An emergency stop box sits on top of a transport robot, inside the frame that carries its tray. The robot's deck is thin formed plastic and can't bear a hand, so the box needs its own support from the frame's right-hand rail.

The rail is 40 mm high, and its underside lies 2 mm above the deck, as drawn with the deck's mean wall of 3 mm. Where the deck keeps the full 4.7 mm of its sheet, only 0.3 mm is left. Its inner face has an M8 nut slot at mid-height. The box is 126 × 80 mm, with two M3 threads in its underside, 90 mm apart on its long axis. Its centre is 81 mm from the rail's inner face. Its long axis is turned 17° from the rail, with the front end nearer to it. The button is 87 mm from the rail's face.

A hand may hit the button with 200 N, and the support must not touch the deck. The box is fitted after the rail. Quantity 400 a year.

The support is a shelf on one edge, so bending at the rail decides its thickness. I take 3 mm S235 sheet, laser-cut and bent once, with a flange up the rail's face and a shelf under the box. The shelf lies 3 mm above the rail's underside, 3.3 to 5 mm above the deck.

The part is 212 mm long. The push gives 200 × 87 = 17,400 N mm over 212 × 3² / 6 = 318 mm³, or 55 MPa on average along the bend. But only two screws hold the flange, and the rear one, nearer to the button, takes 111 / 180 of the moment, or 10,700 N mm. Over some 40 mm of flange at that screw, 40 × 3² / 6 = 60 mm³, that is about 180 MPa, still under the steel's 235 MPa. The shelf sinks about 0.45 mm at the button. The flange and its screws will add some give, so the gap to the deck is to be tested.

Level with the rail's underside, the shelf would touch a deck that has kept its full thickness: the gap would be 0.3 mm, and the shelf sinks 0.45 mm at the button and about 0.7 mm at its free edge. So the two M8 holes lie 17 mm above the shelf's underside, not 20 mm. That lifts the shelf by 3 mm and leaves at least 3.3 mm, of which the sinking shelf takes 0.7 mm and 2.6 mm remain for the give of flange and screws.

Two 9 mm holes in the flange take M8 screws into the slot. They are 180 mm apart, one beyond each end of the box, so a straight driver passes it. The box is screwed on from below, through two 4.2 mm holes countersunk in the underside. No head stands down into the gap.

CAD program (CadQuery, mm):

```python
"""Stop box plate. It carries the stop box clear of the deck, and its flange takes a hand's push on the button into the right rail.

x points right and y forward from the robot's middle, so the rail's inner face lies at x = 183; the plate's z starts at the shelf's underside, 3 mm above the rail's, and points up.
"""

import math

import cadquery as cq

SIDES = (1, -1)
CLEAR = {3: 3.4, 4: 4.5, 5: 5.5, 8: 9, 10: 11, 12: 12.5}  # clearance holes by thread
POST_X = 203
PROFILE = 40
CROSS_L = 2 * POST_X - PROFILE
STOP_BOX_AT = (102, 138)
STOP_BOX_TURN = 73
STOP_BOX_PITCH = 90
STOP_PLATE_T, STOP_PLATE_L, STOP_PLATE_PITCH = 3, 212, 180  # a screw beyond each end of the box, where a straight driver passes it
STOP_PLATE_LIFT = 3  # above the rail's underside, so that the shelf clears a deck of full thickness when the button is hit
BOX_SCREW_HOLE = 4.2
BOX_SCREW_SINK = 6.75

STOP_SEATS = [STOP_BOX_AT[1] - s * STOP_PLATE_PITCH / 2 for s in SIDES]  # along y


def stop_box_screws():
    turn = math.radians(STOP_BOX_TURN)
    return [
        (
            round(STOP_BOX_AT[0] + s * STOP_BOX_PITCH / 2 * math.cos(turn), 3),
            round(STOP_BOX_AT[1] + s * STOP_BOX_PITCH / 2 * math.sin(turn), 3),
        )
        for s in SIDES
    ]


rail = CROSS_L / 2  # the rail's inner face
front, rear = (STOP_BOX_AT[1] + s * STOP_PLATE_L / 2 for s in SIDES)
inner, outer = STOP_PLATE_T, 2 * STOP_PLATE_T  # radii of the bend

outline = (
    cq.Workplane("XY")
    .polyline([(60, rear), (190, rear), (190, front), (84, front), (60, 120)])
    .close()
    .extrude(PROFILE)
    .edges("|Z")
    .edges("not >X")
    .fillet(12)
)

plate = (
    cq.Workplane("XZ")
    .moveTo(50, 0)
    .lineTo(rail - outer, 0)
    .tangentArcPoint((rail, outer), relative=False)
    .lineTo(rail, PROFILE - 6)
    .lineTo(rail - STOP_PLATE_T, PROFILE - 6)
    .lineTo(rail - STOP_PLATE_T, STOP_PLATE_T + inner)
    .tangentArcPoint((rail - outer, STOP_PLATE_T), relative=False)
    .lineTo(50, STOP_PLATE_T)
    .close()
    .extrude(-front)
    .intersect(outline)
)

# screws into the rail
plate = (
    plate.copyWorkplane(cq.Workplane("YZ", origin=(rail, 0, 0)))
    .pushPoints([(y, PROFILE / 2 - STOP_PLATE_LIFT) for y in STOP_SEATS])
    .hole(CLEAR[8], STOP_PLATE_T)
)

# screws into the stop box, sunk from below
plate = (
    plate.copyWorkplane(cq.Workplane("YX"))
    .pushPoints([(y, x) for x, y in stop_box_screws()])
    .cskHole(BOX_SCREW_HOLE, BOX_SCREW_SINK, 90)
)

result = plate
```
